Between a robot's lift and its crossbeam runs a short arm: a 10 mm bottom plate, 68 wide, with two upright gussets on it, 8 thick and 42 high, centred 26 mm each side of the middle. When both robot arms stretch to one side it is twisted by about 60 N m. It is open on top and gives too much. Close it, but so that the cables inside can be reached again.

Measure y from the front end of the gussets' flat tops, which are 120 mm long. They have M4 threads at y 7, 47 and 87. A pleated dust cover is taped down on top of your part from y 49 to 94. The beam's cover reaches back over your part to y 24, where its rear wall leaves an opening 74 wide and 6 mm high above the gussets. We make 100 robots a year.

Closing the top makes a box of 52 by 48.5 mm between mid-walls. With a 3 mm lid its twist stiffness is about 730,000 mm⁴, against some 37,000 for the open plate and gussets, so roughly twenty times as much.

The lid works in shear. 60 N m over twice the box's area is 12 N per mm of edge, or about 370 N for each of three M4 screws a side, which their clamping can hold.

A flat laser-cut sheet of 6061 does this. It is 3 mm thick because an M4 countersink needs 2.2 mm, and the heads must lie flush under the taped dust cover. That also leaves 3 mm free in the cover's opening. The lid is 68 mm wide like the bottom plate, and 94 mm long, so that it ends with the dust cover's leaf. The corners are rounded at 2 mm, and it is left bare. Six screws open it for the cables, once the dust cover's leaf is pulled off and the beam's cover, which hides the front two, is taken off.

The part in OpenSCAD (millimetres):

```openscad
// Tongue lid. The front end of the gussets' flat tops is at y = 40 here, and the tops lie at z = 785.

$fn = 96;
eps = 0.01;

M = 4;
CLEAR = 4.5;
SINK = 2.24;  // ISO 10642 head, in diameters
LARGE_L = 61;
OUTPUT_PROUD = 1;
ARM_Z = 800;
BASE_FLOOR = 4;
BASE_SUNK = 7;
BASE_Z = OUTPUT_PROUD - LARGE_L - BASE_FLOOR;
BEAM_PLATE_TOP = ARM_Z + BASE_Z + BASE_SUNK;
TONGUE_HALF = 34;
GUSSET_LEDGE = 40;
GUSSET_H = 42;
TONGUE_LID_T = 3;
TONGUE_LID_SCREWS = [47, 87, 127];
TONGUE_TOP = BEAM_PLATE_TOP + GUSSET_H + TONGUE_LID_T;
GUSSET_X = 26;
BELLOWS_Y = 89;
PLEAT = 45;
CORNER_R = 2;

// Hole down from z = 0, countersunk to the diameter mouth.
module countersunk(d, depth, mouth) {
    sink = (mouth - d) / 2;
    translate([0, 0, -depth - eps])
        cylinder(d = d, h = depth + 2 * eps);
    translate([0, 0, -sink])
        cylinder(r1 = d / 2, r2 = mouth / 2 + eps, h = sink + eps);
}

module outline() {
    offset(r = CORNER_R) offset(delta = -CORNER_R)
        translate([-TONGUE_HALF, GUSSET_LEDGE])
            square([2 * TONGUE_HALF, BELLOWS_Y + PLEAT - GUSSET_LEDGE]);
}

module lid() {
    difference() {
        translate([0, 0, TONGUE_TOP - TONGUE_LID_T])
            linear_extrude(TONGUE_LID_T)
                outline();
        for (x = [-GUSSET_X, GUSSET_X], y = TONGUE_LID_SCREWS)
            translate([x, y, TONGUE_TOP])
                countersunk(CLEAR, TONGUE_LID_T, SINK * M);
    }
}

lid();
```
